Design the end wall of a switchgear cabinet that also serves as the stand of a shrink tunnel. It closes the end where packs leave, and two cables enter through it.

Positions in mm from the middle of its outer face's lower edge: x inward, y toward the back, z up.

- The front and back walls turn in behind it: their returns lie at x 1.5 and end at y ±221.
- The tunnel's tub rests on the cabinet at z 196.
- Two legs lie against the outer face, each on two M8 bolts: y ±140 and ±209, z 13. On an uneven floor one leg may carry 110 kg, shared by four bolts, two of them in this wall.
- A floor panel is held from below at x 14, y ±90.
- An M12 cable gland enters at y 150 and an M16 socket at y 190, both at z 159.
- Dry rooms, 5 to 35 °C. We build 300 machines a year, with one such wall each.

Two legs load this wall near its lower edge, and it must lap the long walls without fouling the leg bolts. A laser-cut sheet of 1.5 mm DC01 with two bends does both. It is powder coated with the welded stand.

The flat is 456 mm wide, so it covers each neighbour's return by 7 mm, enough for a weld. The lap stops 12 mm from the outer bolt's centre, which leaves a 14 mm weld nut flat on the sheet.

Top and bottom are folded in 25 mm deep, to meet the tub and the floor panel. These flanges are only 438 mm long and end 2 mm short of the returns, so the wall slides in between them.

If one bolt took a leg's whole 110 x 9.81 = 1080 N, that would be 90 N/mm² on 8 x 1.5 mm of hole edge, so the sheet needs no doubler. The cable entries are 12.5 and 16.5 mm holes, half a millimetre over their threads.

The model, in build123d:

```python
"""Cabinet exit end."""

from build123d import *

X, Y, Z = Vector(1, 0, 0), Vector(0, 1, 0), Vector(0, 0, 1)
SIDES = (-1, 1)
CUT = Mode.SUBTRACT
SHEET = 1.5
STOUT = 2
CLEAR = {3: 3.4, 4: 4.5, 5: 5.5, 6: 6.6, 8: 9, 12: 13}
PILOT = 3.2  # for 4.2 tapping screws
CAB_L, CAB_W, CAB_H, CAB_Z = 1466, 520, 196, 361
CAB_FLANGE, CAB_RETURN, CAB_END_W = 25, 39, 456
BAY_L = 500
FLOOR_PANEL_X = BAY_L / 2
FLOOR_SCREWS = [(x, s * 246) for x in (20, 310) for s in SIDES] + [(469, s * 90) for s in SIDES]
MOTOR_GLAND, FAN_SOCKET = (150, 520), (190, 520)  # y, z in the exit end
SOCKET_THREAD = 16
LEG_BOLTS_Y = (53, 122)
LEG_BOLT_Z = 374
LEG_Y = CAB_W / 2 + STOUT
GLAND_HOLE = 12.5


def block(xs, ys, zs, mode=Mode.ADD):
    """A box between two values on each axis."""
    with Locations([tuple(sum(pair) / 2 for pair in (xs, ys, zs))]):
        Box(*(abs(b - a) for a, b in (xs, ys, zs)), mode=mode)


def rounds(axis, places, d, span, mode=Mode.ADD):
    """Cylinders along X, Y or Z over span; places are their other two coordinates, in the order x, y, z."""
    k = (X, Y, Z).index(axis)
    with Locations([Plane((*p[:k], sum(span) / 2, *p[k:]), z_dir=axis).location for p in places]):
        Cylinder(d / 2, abs(span[1] - span[0]), mode=mode)


def holes(axis, places, d, span):
    rounds(axis, places, d, span, CUT)


def outline(corners, radius=0):
    """A flat face through corners, which radius rounds."""
    face = Face(Wire.make_polygon([Vector(*c) for c in corners]))
    return face.fillet_2d(radius, face.vertices()) if radius else face


def flange(a, b, out, up, t, high, high_b=None, corner=0):
    """Folds a flange square toward up, with inside radius t, on the edge a-b of a flat's inner face. out leaves the flat; high is over the outside."""
    a, b = Vector(a), Vector(b)
    middle = (out - up).normalized()
    arcs = [Edge.make_three_point_arc(*(a + up * t + way * r for way in (-up, middle, out))) for r in (t, 2 * t)]
    ends = [Edge.make_line(arcs[0] @ k, arcs[1] @ k) for k in (0, 1)]
    extrude(Face(Wire.combine(arcs + ends)[0]), (b - a).length, dir=(b - a).normalized())
    root = (out + up) * t
    leaf = outline([a + root, b + root, b + root + up * ((high_b or high) - 2 * t), a + root + up * (high - 2 * t)])
    if corner:
        leaf = leaf.fillet_2d(corner, leaf.vertices().sort_by(Axis((0, 0, 0), up))[2:])
    extrude(leaf, t, dir=out)


entries = {MOTOR_GLAND: GLAND_HOLE, FAN_SOCKET: SOCKET_THREAD + 0.5}

half, bend = CAB_W / 2 - CAB_RETURN - 2, 2 * SHEET
with BuildPart() as end:
    block((0, SHEET), (-CAB_END_W / 2, CAB_END_W / 2), (bend, CAB_H - bend))
    for z, out in ((bend, -Z), (CAB_H - bend, Z)):
        flange((SHEET, -half, z), (SHEET, half, z), out, X, SHEET, CAB_FLANGE)
    holes(X, [(s * (LEG_Y - y), LEG_BOLT_Z - CAB_Z) for s in SIDES for y in LEG_BOLTS_Y], CLEAR[8], (0, SHEET))
    for (y, z), d in entries.items():
        holes(X, [(y, z - CAB_Z)], d, (0, SHEET))
    holes(Z, [(CAB_L / 2 - FLOOR_PANEL_X - x, y) for x, y in FLOOR_SCREWS[4:]], PILOT, (0, SHEET))

result = end.part
```
